Behind the motor of three joints of a robot arm sits a 48 mm circuit board that has to be shut in against dust and spray, yet come out to the rear without dismantling the joint. The part wanted surrounds it; 60 a year. It sits on the rear face of a 65 mm round housing, from which a 52 mm spigot stands out by 1.3 mm. Six M3 screws come through the housing on a 57.5 mm circle, the first at 30°, and reach 4.7 mm past that face. The board's wires reach 8.3 mm behind it. At 0° three cores leave the housing by a 5 mm hole, 29.3 mm from the axis, and must turn in to the board. A flat cover, 62 mm across, closes the rear on a 51 x 1 mm O-ring, with six M2.5 screws. Outside it may not exceed the housing's diameter.

The cap is an open ring, 65 mm outside and 50 inside, so the 48 mm board passes through it. Its height of 8.5 mm just covers the wires. A 52 mm recess, 1.5 deep, centres it on the spigot. Its front face goes onto the housing with flange sealant, as metal on metal alone would let spray in.

The O-ring lies in a step 0.75 mm deep at the rear edge of the bore; the cover bears on metal and presses the 1 mm cord by a quarter. The cover's threads lie outside the seal, on a 57 mm circle. Both sets of screws need 7 mm holes in an 8.5 mm ring, so I turn the cover's set by 15°, and the holes pass each other with over 4 mm between them.

For the cores, a 6 mm wide notch runs from the bore out to the housing's hole, 7 mm deep, and leaves the sealing end whole. The ring is turned from 6061-T6 bar; the mill taps it and cuts the notch.

The model, in build123d:

```python
"""Rear cap."""

from collections import namedtuple
from math import cos, radians, sin
from build123d import *

JOINT_D = 65
TIE_PCD = 57.5
LEAD = 0.3
CARRIER_D = 52
PILOT_H = 1.5
CAVITY_D = 50
CAP_H = 8.5
CAP_SEAL_BORE = 51
CAP_SEAL_CORD = 1
CAP_SEAL_H = 0.75
Bore = namedtuple("Bore", "at way d depth kind")  # kind: through, blind, flat, ream, tap, tap through, sunk
UP = (0, 0, 1)
DOWN = (0, 0, -1)
CLEAR = {2: 2.2, 2.5: 2.9, 3: 3.4, 4: 4.5, 5: 5.5, 6: 6.6, 8: 9}


def polar(radius, angle):
    return radius * cos(radians(angle)), radius * sin(radians(angle))


def circle_of(pcd, count, first=0):
    return [polar(pcd / 2, first + 360 * k / count) for k in range(count)]


def bores(spots, z, d, depth, kind="through", way=DOWN):
    return [Bore((x, y, z), way, d, depth, kind) for x, y in spots]


TIES = circle_of(TIE_PCD, 6, 30)
CAP_LID_SPOTS = circle_of(57, 6, 15)
CABLE_R = 29.3
TIE_THREADS, CAP_LID_THREADS = bores(TIES, 0, 3, 7, "tap"), bores(CAP_LID_SPOTS, -CAP_H, 2.5, 7, "tap", UP)


def outline(points, plane=Plane.XY):
    """A closed outline. A third number rounds that corner, or chamfers it if negative."""
    with BuildSketch(plane) as sketch:
        Polygon(*[p[:2] for p in points], align=None)
        for u, v, size in (p for p in points if len(p) > 2):
            corner = sketch.vertices().sort_by_distance((u, v, 0))[0]
            fillet(corner, size) if size > 0 else chamfer(corner, -size)
    return sketch.sketch


def half_section(profile):
    """The half section of a round piece, from (diameter, z) corners."""
    return outline([(d / 2, *rest) for d, *rest in profile], Plane.XZ)


def turn(profile, mode=Mode.ADD):
    revolve(half_section(profile), Axis.Z, mode=mode)


def rod(at, way, d, length, mode=Mode.ADD):
    add(Solid.make_cylinder(d / 2, length, Plane(at, z_dir=way)), mode=mode)


def drill(table):
    for b in table:
        rod(b.at, b.way, CLEAR[b.d] if b.kind == "sunk" else b.d, b.depth, Mode.SUBTRACT)
        if b.kind == "sunk":  # ISO 10642 head
            add(Solid.make_cone(1.12 * b.d, 0, 1.12 * b.d, Plane(b.at, z_dir=b.way)), mode=Mode.SUBTRACT)


REAR_CAP = [(CAVITY_D, CAP_SEAL_H - CAP_H), *[(CAP_SEAL_BORE + 2 * CAP_SEAL_CORD, z - CAP_H) for z in (CAP_SEAL_H, 0)], (JOINT_D, -CAP_H, 1.4), (JOINT_D, 0, -LEAD),
            (CARRIER_D, 0, -LEAD), (CARRIER_D, -PILOT_H), (CAVITY_D, -PILOT_H)]
CAP_NOTCH = (CABLE_R - 0.8, 7)  # centre of the cable notch's round end, from the axis, and the notch's depth

with BuildPart() as p:
    turn(REAR_CAP)
    with BuildSketch():
        SlotCenterPoint((CAP_NOTCH[0] - 4, 0), (CAP_NOTCH[0], 0), 6)
    extrude(amount=-CAP_NOTCH[1], mode=Mode.SUBTRACT)
    drill(TIE_THREADS + CAP_LID_THREADS)

result = p.part
```
